Turning a lever by 45° should lock a pipette's volume setting. This part turns that swing into a squeeze on a collet. Heights are from the floor under the collet.
- Housing: PC-ABS, inside thread 16 × 2 mm from 3 to 16.
- Collet: four jaws with a 30° cone, 5.45 mm in radius at height 5.4 when closed, and narrowing up to 7. Each must close by 0.14 mm.
- The 8 mm volume screw passes through, and the neck of the plunger button, about 9 mm across, dips in from the top.
- Lever ring: a twelve-sided socket, 12.65 mm across flats at its lower end, from 17 to 24.75. It goes on by hand, must stay on, and must come off again to reset the lever's angle.
- It must stay locked by itself.
- Users may lean 100 N on the lever, 15.8 mm from the axis.
- Greased, 4 to 40 °C.
- Yearly need: 50,000.

An eighth of a turn on a 2 mm pitch is 0.25 mm, and a 30° inner cone at the lower end turns that into 0.25 × tan 30° = 0.14 mm on each jaw. The thread climbs at only 2.4°, too little for it to slip back.

Leaning on the lever gives 100 × 15.8 = 1,580 N mm, or, with grease on the thread, roughly 1,580/(0.13 × 16) = 760 N along the axis. With 11.5 mm of thread engaged, about 270 mm² is in shear, under 3 MPa.

Above the thread is a twelve-sided neck, so the lever can be set in steps of 30°. Two tabs at its top carry 0.35 mm beads that snap over the ring. In bending they strain about 1.5 × 1.26 × 0.35/5.35² = 2.3%, which suits acetal but not a brittle plastic.

Beyond the cone the bore widens from 9.4 to 10.5 mm, which clears the button's neck. The two mould halves form the thread and the tabs together.

The part in CadQuery (millimetres):

```python
"""Lock screw. Height 0 is its lower end, 4.5 mm above the floor under the collet when locked."""

import math
import cadquery as cq

BODY_Z = 169
SEAT_H = 17.5
CAGE_H = 57
LOCK_D = 16
LOCK_L = 20.5
LOCK_THREAD = (0, 12.5)
SPLINE_R = 6.6
BEAD_H = 1
COLLET_L = 7
JAW_L = 1.6
JAW_R = 5.45
JAW_CONE = 30
LOCK_CONE_L = 2.2
LOCK_FLOOR = 1.5
TAB_W = 3
TAB_L = 5
CYLINDER_Z = BODY_Z + SEAT_H
RETAINER_Z = CYLINDER_Z + CAGE_H
COLLET_Z = RETAINER_Z + LOCK_FLOOR
LOCK_Z = RETAINER_Z + 6


def spin(*points):
    """Revolves a profile of (radius, height) points about an upright axis."""
    return cq.Workplane("XZ").polyline(points).close().revolve(360, (0, 0, 0), (0, 1, 0))


r, cone, high, top = LOCK_D / 2, math.tan(math.radians(JAW_CONE)), LOCK_THREAD[1], LOCK_L + BEAD_H
mouth, flat = JAW_R + cone * (COLLET_Z + COLLET_L - JAW_L - LOCK_Z), SPLINE_R * math.cos(math.pi / 12) - 0.13

body = cq.Workplane("XY").circle(r).extrude(high)
spline = (
    cq.Workplane("XY", origin=(0, 0, high))
    .transformed(rotate=(0, 0, 15))
    .polygon(12, 2 * SPLINE_R)
    .extrude(LOCK_L - high, taper=0.6)
)
neck = spin((0, LOCK_L), (flat, LOCK_L), (flat - 0.2, top), (0, top))

bead = [(flat, LOCK_L), (flat + 0.35, LOCK_L + 0.35), (flat - 0.1, top)]
beads = (
    cq.Workplane("XZ")
    .polyline(bead + [(-x, z) for x, z in bead[::-1]])
    .close()
    .extrude(TAB_W / 2, both=True)
)

slots = (
    cq.Workplane("XY", origin=(0, 0, LOCK_L - TAB_L))
    .pushPoints([(0, side * (TAB_W / 2 + 0.4)) for side in (1, -1)])
    .rect(LOCK_D, 0.8)
    .extrude(TAB_L + BEAD_H)
)
bore = spin((0, 0), (mouth, 0), (mouth - cone * LOCK_CONE_L, LOCK_CONE_L), (5.25, top), (0, top))

result = body.union(spline).union(neck).union(beads).cut(slots).cut(bore)
```
